The owner of a trimmer opens this cover to wash the air filter. Coordinates are from the crank's middle: x outward, y up, z toward the clutch.
- It closes a tray at x = 92, outline y 12 to 100, z −56 to 28, corners 16 mm. The tray's lip, 2.6 mm inside that outline, rises to x = 94.5.
- A 10 mm foam filter rests on the lip; squeeze its edge by about 30 per cent.
- One 4.2 mm screw at (y 70, z −24) enters a post that ends at x = 101.5.
- Round the post, on a hub at x = 99.5, lies an O-ring of 8 x 2.5 mm. The cover squeezes it by 20 per cent to brake the choke.
- The air way is larger than the carburettor's 95 mm² bore, and faces away from rain and flying grass.
- Knocks, vibration, petrol splashes. Quantity: 60,000 a year.

One screw has to close the filter, brake the choke and hold the cover, so all three meet at x = 101.5. A ledge there leaves 7 mm over the lip and squeezes the 10 mm foam by 30 per cent. The screw's boss ends on the same plane, 2 mm above the hub, which squeezes the 2.5 mm ring by 20 per cent.

The cover is a PP moulding, domed to x = 122 for air space over the foam. Its roof, and its sides from the rim to the ledge, are about 2.2 mm thick; behind the raised panels these sides are 3.6 to 4 mm. Just beyond the ledge the sides are about 4 mm, and 5.3 mm behind the raised panels, because the mould's core must draw out past the ledge. They cool more slowly there, and sink marks are likely. The screw's head sinks into a 10 mm well with a 2.5 mm floor.

Air enters through three notches in the underside, each 12 mm wide. They run out at the rim, so the mould needs no slide. Over the free foam 3.5 mm stays clear: 3 x 11.5 x 3.5 = 120 mm², 1.3 times the bore. The price is that they cut the ledge in three places, where the foam's edge isn't squeezed; a dust test must settle that.

CAD program (CadQuery, mm):

```python
"""Air cover. The program's x, y and z are the brief's y, z and x."""

from math import radians, tan
import cadquery as cq

WALL = 2.5  # floor under the screw's head
AIR_RIM = 92
AIR_FACE = 122
AIR_BOX = (12, 100, -56, 28)
AIR_POST = (70, -24)
AIR_LEDGE = 101.5


def post_cone(d, z0, z1, draft):
    """A cone on the post's axis, d across at z0, that narrows down to z1."""
    h = z0 - z1
    return cq.Workplane(
        obj=cq.Solid.makeCone(
            d / 2, d / 2 - h * tan(radians(draft)), h, cq.Vector(*AIR_POST, z0), cq.Vector(0, 0, -1)
        )
    )


def rect(x0, x1, y0, y1, z, r=0):
    """A rectangle at height z, with round corners."""
    sketch = cq.Sketch().rect(x1 - x0, y1 - y0)
    if r:
        sketch = sketch.vertices().fillet(r)
    return sketch.moved(cq.Location(cq.Vector((x0 + x1) / 2, (y0 + y1) / 2, z)))


def pad(outline, z0, z1, r=0, draft=0):
    """A rectangle with round corners, drawn at z0, that narrows toward z1."""
    return cq.Workplane("XY").placeSketch(rect(*outline, z0, r)).extrude(z1 - z0, taper=draft)


def air_outline(inset=0):
    y0, y1, z0, z1 = AIR_BOX
    return y0 + inset, y1 - inset, z0 + inset, z1 - inset


def air_dome(wall=0):
    y0, y1, z0, z1 = AIR_BOX
    sections = [
        rect(y0 + low + wall, y1 - top - wall, z0 + rear + wall, z1 - front - wall, x, r - wall)
        for x, top, low, front, rear, r in (
            (AIR_RIM - wall, 0, 0, 0, 0, 16),
            (AIR_FACE - 15 - wall / 2, 1.5, 1, 1.5, 1, 15),
            (AIR_FACE - wall, 12, 5, 15, 4, 8),
        )
    ]
    return cq.Workplane("XY").placeSketch(*sections).loft(ruled=True)


skin = (
    air_dome()
    # raised panels on the top and the front
    .union(pad((80, AIR_BOX[1] + 1.2, -42, 6), AIR_RIM, AIR_FACE - 17, 3, 3))
    .union(pad((26, 66, 0, AIR_BOX[3] + 1.2), AIR_RIM, AIR_FACE - 17, 3, 3))
    .cut(post_cone(10, AIR_FACE, AIR_LEDGE + WALL, 1))
)

room = (
    pad(air_outline(), AIR_RIM - 3, AIR_LEDGE)
    .union(pad(air_outline(4.6), AIR_LEDGE, AIR_FACE, 11.4, 0.6))
    .intersect(air_dome(2.2))
    .cut(post_cone(14.4, AIR_FACE, AIR_LEDGE, 1))
    .union(cq.Workplane("XY", origin=(*AIR_POST, AIR_LEDGE - 1)).circle(4.5 / 2).extrude(5))
)
for z in (-31, -14, 3):  # air inlets underneath
    room = room.union(pad((AIR_BOX[0] - 2, AIR_BOX[0] + 8, z - 6, z + 6), AIR_RIM - 1, AIR_FACE - 14, 1, 1))

cover = skin.cut(room)

result = cover
```
